A tracked slope mower has two upright side plates of 4 mm steel, each carrying a track. Low down at the rear they need a tie that keeps them apart and parallel.

- The plates' inner faces are 750 mm apart.
- The tie's axis lies 110 mm above the ground and 131 mm ahead of the rear idlers' axle.
- Room: no lower than 66 mm above the ground, where the plates end, and no more than 55 mm ahead of the axis, where the cutter deck's rear flap moves.
- Load: on a 45 degree side slope one track takes 1,760 N sideways at the ground. Assume that this tie resists it alone.
- Wet grass and stones strike it.
- Yearly need: 300.

The side force acts 110 mm below the tie, so it bends the joint with 1,760 × 0.11 = 194 N m besides pushing along it. That calls for a closed section, equally stiff up-and-down and fore-and-aft.

I take 40 × 40 × 3 mm square tube in S235. Its section modulus, with the corners rounded, is about 4,950 mm³, which gives 39 MPa. Its underside stands 90 mm above the ground and its front face 20 mm ahead of the axis, so it keeps well inside the room.

The tube is sawn square to 750 mm and welded between the plates, whose inner faces close its ends against wet. It has no holes. Powder coat goes on after welding and covers the seams too.

The model, in build123d:

```python
"""Low tube. z runs across the machine, from side plate to side plate; the origin is on the tube's axis, midway between them."""

from build123d import *

RIVET_NUT_HOLE = 9
PLATE_Y = 375
TUBE, TUBE_WALL = 40, 3


def holes(plane, d, *centres, depth=12):
    """Cuts round holes through the sheet that lies on that plane."""
    add([Solid.make_cylinder(d / 2, 2 * depth, Plane(plane.from_local_coords((*c, -depth)), plane.x_dir, plane.z_dir)) for c in centres], mode=Mode.SUBTRACT)


def box_tube(w, h, wall, length):
    """A length of hollow section along z, centred on the origin."""
    with BuildPart() as tube:
        with BuildSketch():
            RectangleRounded(w, h, wall)
            Rectangle(w - 2 * wall, h - 2 * wall, mode=Mode.SUBTRACT)
        extrude(amount=length / 2, both=True)
    return tube.part


def cross_tube(*nuts):
    with BuildPart() as tube:
        add(box_tube(TUBE, TUBE, TUBE_WALL, 2 * PLATE_Y))
        if nuts:
            holes(Plane.YZ.offset(TUBE / 2), RIVET_NUT_HOLE, *[(0, y) for y in nuts], depth=5)
    return tube.part


result = cross_tube()
```
